- One sheet of a servo motor's stator core. The finished core is 70 mm long. Datum: the axis.
- Rotor: six poles, 24.4 mm at its largest, up to 8,000 rpm, so the flux alternates at 400 Hz.
- Nine coils, each round its own tooth, 58 turns of 0.5 mm wire. Slots are lined with 0.2 mm paper, and a 1.3 mm winding needle enters through each slot's mouth.
- A tooth carries 0.47 mWb.
- Aluminium housing: 48.00 mm bore. The core drops in at 180 °C and must still be tight at 125 °C.
- End insulators: three 1.5 mm pegs at radius 21.8 mm, at 30, 150 and 270°, each behind a tooth.
- Fixtures must find the core's angle.
- 4 million sheets a year.

Four million a year means a progressive die. At 400 Hz, eddy currents call for thin silicon steel: M270-35A, 0.35 mm with its coating, 200 sheets to the core.

The outside is 48.09 mm. Of the 0.09 mm interference, 0.03 mm is left at 125 °C. The 25 mm bore clears the rotor's largest diameter by 0.3 mm a side.

Teeth are 4.2 mm wide: 0.47 mWb over 4.2 × 70 mm is 1.6 T. The yoke carries half of that flux and narrows to 2.2 mm behind each slot, which gives 1.5 T.

The slot mouth is 2.3 mm. With paper on both lips, 1.9 mm is left for the needle. Slot corners have 0.4 mm radii, which spare the punch and the paper.

The 1.6 mm peg holes sit in the yoke behind teeth, where the flux divides. One round notch in the rim, behind another tooth, clocks the core in its fixtures.

The model, in CadQuery:

```python
"""Lamination."""

from math import cos, radians, sin
import cadquery as cq

STATOR_D = 48
SHRINK = 0.09  # the stator's interference; 0.03 is left at 125 C, and at 180 C it drops in with 0.09 of play
SLOTS = 9
SHEET_T = 0.35
HALF_PITCH = 180 / SLOTS
TEETH = [270 + 2 * HALF_PITCH * k for k in range(-1, SLOTS - 1)]  # degrees; phases U V W U V W U V W
STATOR_BORE, TOOTH_W, SLOT_MOUTH, SLOT_CORNER = 25, 4.2, 2.3, 0.4
SHOE_BACK, YOKE_FACE = 13.3, 20.5  # along a tooth, from the axis
PEG_R = 21.8
PEG_HOLE = 1.6
PEGS = 3
INDEX_NOTCH = 1.6


def polar(r, angle):
    return r * cos(radians(angle)), r * sin(radians(angle))


def beside_tooth(along, across, side):
    """A point of the slot that lies on +x, measured along and across the tooth on that side of it."""
    c, s = polar(1, HALF_PITCH)
    return along * c + across * s, side * (along * s - across * c)


def slot_corners(inset=0, start=STATOR_BORE / 2 - 1):
    """Corners of the slot on +x, that far clear of the steel, from one side of its mouth round to the other."""
    c, s = polar(1, HALF_PITCH)
    shoe, flank, yoke, mouth = SHOE_BACK + inset, TOOTH_W / 2 + inset, YOKE_FACE - inset, SLOT_MOUTH / 2 - inset
    half = [(shoe, (shoe * s - mouth) / c), (shoe, flank), (yoke, flank)]
    return [(start, -mouth), *(beside_tooth(*p, -1) for p in half), (yoke / c, 0), *(beside_tooth(*p, 1) for p in half[::-1]), (start, mouth)]


SLOT = slot_corners()
FIRST_SLOT = TEETH[0] + HALF_PITCH
PEG_PLACES = [polar(PEG_R, tooth) for tooth in TEETH[1::SLOTS // PEGS]]
INDEX_AT = polar(STATOR_D / 2, TEETH[0])  # the stacking, winding and shrinking fixtures key into this notch

# all corners but those of the mouth are rounded
slot = (
    cq.Workplane("XY")
    .polyline(SLOT)
    .close()
    .extrude(SHEET_T)
    .edges("|Z")
    .filter(lambda e: abs(e.Center().y) > SLOT_MOUTH or e.Center().x > YOKE_FACE)
    .fillet(SLOT_CORNER)
)

lamination = (
    cq.Workplane("XY")
    .circle((STATOR_D + SHRINK) / 2)
    .circle(STATOR_BORE / 2)
    .extrude(SHEET_T)
    .pushPoints(PEG_PLACES)
    .circle(PEG_HOLE / 2)
    .cutBlind(SHEET_T)
    .pushPoints([INDEX_AT])
    .circle(INDEX_NOTCH / 2)
    .cutBlind(SHEET_T)
)
for k in range(SLOTS):
    lamination = lamination.cut(slot.rotate((0, 0, 0), (0, 0, 1), FIRST_SLOT + 2 * HALF_PITCH * k))

result = lamination
```
